Each foot of a simulator's pilot rests on a sloping sole plate that steers the rudder. The datum is the middle of the heel; y runs towards the toes.

- A heel guard is welded on top: a wall 1.9 mm thick, bent to a half circle of 52 mm inner radius round the datum, with straight sides up to y 118.
- Two upright ribs are welded underneath, 42 mm apart and even about the middle. They run from y −40 to y 113.
- The pilot may push with 500 N in a panic.
- Shoes bring in grit and damp, though the machine stands indoors.
- Pupils' feet slide along its upper edge, which must not catch.
- The two pedals are alike. Four a year.

The heel guard sets the outline: a half circle with straight sides. I make it 54.9 mm in radius, 1 mm larger than the guard's outside, so the guard stands on a small ledge for its weld. The plate runs on to y 123, past the guard's end, with 5 mm corners for the shoes.

Between the ribs a 500 N push bends the plate with about 5 Nm. Spread over 80 mm of a 2.28 mm sheet, that gives 76 MPa, which S235 bears easily. It also welds to guard and ribs without trouble.

Eight 14 mm holes let grit fall through. They stand in two rows 34 mm from the middle, clear of both ribs and their welds. But the plate stands steep, 70° from level with the heel lowest, so grit and water also slide down into the guard, and the lowest of the eight end 35 mm short of its bottom. A ninth 14 mm hole, at x 0, y −45, just reaches the guard's inside and lets that dirt out. Below it 2.9 mm of plate is left for the guard and its weld. Everything is flat, so one laser cut makes the outline and all holes. It leaves the edges square and sharp, and feet would catch on them: the upper edge and its corners are rounded to 1 mm on both faces, and the other edges deburred, before welding. The rounding stops at y 118, where the guard ends, so the guard keeps its whole ledge. Bare S235 would rust under damp shoes, so the pedal is painted once guard and ribs are welded on.

CAD program (build123d, mm):

```python
"""Pedal. The sole plate; its origin is the middle of the heel."""

from build123d import *

GA14 = 1.9
GA13 = 2.28
PEDAL_TOP = 93
RIB_PITCH = 42
HEEL_R = 52
HEEL_DROP = 25
PEDAL_R, LIP_L = HEEL_R + GA14 + 1, HEEL_DROP + PEDAL_TOP

with BuildPart() as pedal:
    with BuildSketch():  # the end past the guard
        with Locations((0, LIP_L + 5)):
            RectangleRounded(2 * PEDAL_R, 20, 5, align=(Align.CENTER, Align.MAX))
        Rectangle(3 * PEDAL_R, LIP_L, align=(Align.CENTER, Align.MIN), mode=Mode.SUBTRACT)
    extrude(amount=GA13)
    fillet(pedal.edges().filter_by(Axis.X).group_by(Axis.Y)[-1], 1)  # runs on round the corners; feet slide here
    with BuildSketch():
        Circle(PEDAL_R)
        Rectangle(2 * PEDAL_R, LIP_L, align=(Align.CENTER, Align.MIN))
        with Locations((0, LIP_L / 2 - 15)), GridLocations(RIB_PITCH + 26, 36, 2, 4):
            Circle(14 / 2, mode=Mode.SUBTRACT)
        with Locations((0, 14 / 2 - HEEL_R)):
            Circle(14 / 2, mode=Mode.SUBTRACT)  # drains the bottom of the guard
    extrude(amount=GA13)

result = pedal.part
```
